A row of these carries an air bellows along the back of a finger, on a stretch fabric sleeve. The origin is on the bellows' axis at the middle of a clip; y runs to the fingertip, z away from the finger.

- The fabric's surface lies at z = -10 mm. It stretches as the finger curls, so neighbours must be free to draw apart by 4 mm.
- Clip: 5 mm long, legs 14.6 mm across ending at z = -8.6 mm. Barbs, 15.7 mm across, catch upwards at z = -7.2 mm.
- Bellows folds, 16.2 mm across, lie on both sides of the clip and must not rub.
- Neighbouring links meet this one at y = ±6.9 mm and have matching ends.
- The row curls towards the palm but must not bend back past straight when vacuum pulls along the axis with 5 N.
- Worn on sweaty hands; 340,000 a year.

Since the links must draw apart, no pin may join them; each is stitched to the fabric alone, through four 1.2 mm holes. What remains is to stop backward bending.

The floor is 17.2 mm wide and 1.4 mm thick, with a rail on each side. The outer half of each rail runs 2.4 mm on at the rear, the inner half at the front. These tabs lie on the neighbour's floor at straight and lift off as the finger curls. Vacuum gives 5 N x 10 mm = 50 N mm; over the 4.8 mm between opposed tab tips that is about 10 N, shared by two tabs.

Cheeks 18 mm across form a 14.8 x 5.1 mm pocket for the clip. Slots from below give the barbs a roof at z = -7.15 mm. Rails and cheeks clear the folds by 0.1 mm.

Acetal suits the springing cheeks and the sliding tabs. Pocket and slots open up and down, so the injection mould needs no slides.

The part in CadQuery (millimetres):

```python
"""Blue link."""

import math

import cadquery as cq

CORE_TAPER = 0.01
AIR_D = 1.7
FOLD_PITCH = 2.2
BAND_L = 5
BAND_W = 14.6
CATCH, CATCH_Z, SNAP_PLAY = 0.55, -7.2, 0.1
LINK_Z, BED_Z, RAIL_Z, CHEEK_Z = -10, -8.6, -6.2, -4.2  # underside of a link, and the tops of its floor, rails and cheeks
LINK_W, RAIL_W, RAIL_GAP, CHEEK_L = 18, 17.2, 10.8, 8.6
NOSE_Y = (BAND_L + 4 * FOLD_PITCH) / 2  # a link's front end, ahead of its band
TAB_L, TAB_PLAY, LINK_PLAY = 2.4, 0.3, 0.1  # at straight, two tabs of each link lie on its neighbour's floor and stop it from bending back
STITCH_D, STITCH_X, STITCH_Y = 1.2, 2.4, 1.5
CLOTH_T = 1.5
SOLE_Z = LINK_Z - CLOTH_T
SHORT = 4


def mirrored(*right):
    """A symmetric outline from the corners of its right half."""
    return [*right, *[(-x, y) for x, y in right[::-1]]]


def core_pin(length, d=AIR_D):
    """A drafted hole, d across at its far end."""
    return cq.Solid.makeCone(d / 2 + CORE_TAPER * length, d / 2, length)


def stitch_holes():
    return (
        cq.Workplane("XY", origin=(0, 0, SOLE_Z))
        .rarray(2 * STITCH_X, 2 * STITCH_Y, 2, 2)
        .eachpoint(core_pin(BED_Z - SOLE_Z, STITCH_D))
    )


def link_rear(folds):
    """Where a link with so many folds behind its band meets the one before."""
    return NOSE_Y - BAND_L - folds * FOLD_PITCH


def rails(rear, front):
    """A floor with two rails, between the ends given. The rails' outer halves run on as tabs at the rear, and their inner halves at the front."""
    inner, outer, split = RAIL_GAP / 2, RAIL_W / 2, (RAIL_GAP + RAIL_W) / 4
    left, right, point, room = split - TAB_PLAY / 2, split + TAB_PLAY / 2, 0.5, TAB_L + LINK_PLAY
    start = rear + LINK_PLAY
    back = [(inner, rear + room), (right, rear + room), (right, rear - TAB_L + 2 * point), (right + point, rear - TAB_L), (outer, rear - TAB_L)]
    nose = [(outer, front - room), (left, front - room), (left, front + TAB_L - 2 * point), (left - point, front + TAB_L), (inner, front + TAB_L)]
    rail = (
        cq.Workplane("XY", origin=(0, 0, BED_Z))
        .polyline(back + nose)
        .close()
        .extrude(RAIL_Z - BED_Z)
        .faces(">X")
        .edges(">Z")
        .fillet(0.7)
    )
    floor = cq.Workplane("XY", origin=(0, start, LINK_Z)).box(
        RAIL_W, front - start, BED_Z - LINK_Z, centered=(True, False, False)
    )
    return floor.union(rail).union(rail.mirror("YZ"))


def link_plan(inset=0):
    """The rounded outline of a link's cheeks."""
    return (
        cq.Sketch()
        .rect(LINK_W - 2 * inset, CHEEK_L - 2 * inset)
        .vertices()
        .fillet(1.2 - inset)
    )


def link(frame):
    """A frame with the cheeks that take a band at y = 0."""
    wall = BAND_W / 2 + SNAP_PLAY
    cheeks = (
        cq.Workplane("XY", origin=(0, 0, BED_Z))
        .placeSketch(link_plan())
        .extrude(CHEEK_Z - BED_Z, taper=2)
        .faces(">Z")
        .edges()
        .fillet(0.8)
    )
    # room for the folds
    fold_room = (
        cq.Workplane("XZ")
        .polyline(mirrored((RAIL_GAP / 2, BED_Z), (RAIL_GAP / 2, RAIL_Z), (wall, CHEEK_Z)))
        .close()
        .extrude(CHEEK_L, both=True)
    )
    depth = BED_Z - LINK_Z
    base = (
        cq.Workplane("XY", origin=(0, 0, LINK_Z))
        .placeSketch(
            link_plan(depth * math.tan(math.radians(2))),
            link_plan().moved(cq.Location(cq.Vector(0, 0, depth))),
        )
        .loft()
    )
    # pocket for the band's legs
    pocket = (
        cq.Workplane("XY", origin=(0, 0, BED_Z))
        .rect(2 * wall, BAND_L + SNAP_PLAY)
        .extrude(CHEEK_Z - BED_Z, taper=-0.6)
    )
    return cheeks.cut(fold_room).union(base).union(frame).cut(pocket).cut(barb_slots())


def barb_slots():
    """Open from below; their roofs catch the band's barbs."""
    depth = CATCH_Z + 0.05 - LINK_Z
    flare = 2 * depth * math.tan(math.radians(0.6))
    return (
        cq.Workplane("XY", origin=(0, 0, LINK_Z))
        .pushPoints([(s * (BAND_W + CATCH - 0.4) / 2, 0) for s in (-1, 1)])
        .rect(CATCH + 0.5 + flare, BAND_L + 2 * SNAP_PLAY + flare)
        .extrude(depth, taper=0.6)
    )


folds = SHORT

result = link(rails(link_rear(folds), NOSE_Y)).cut(stitch_holes())
```
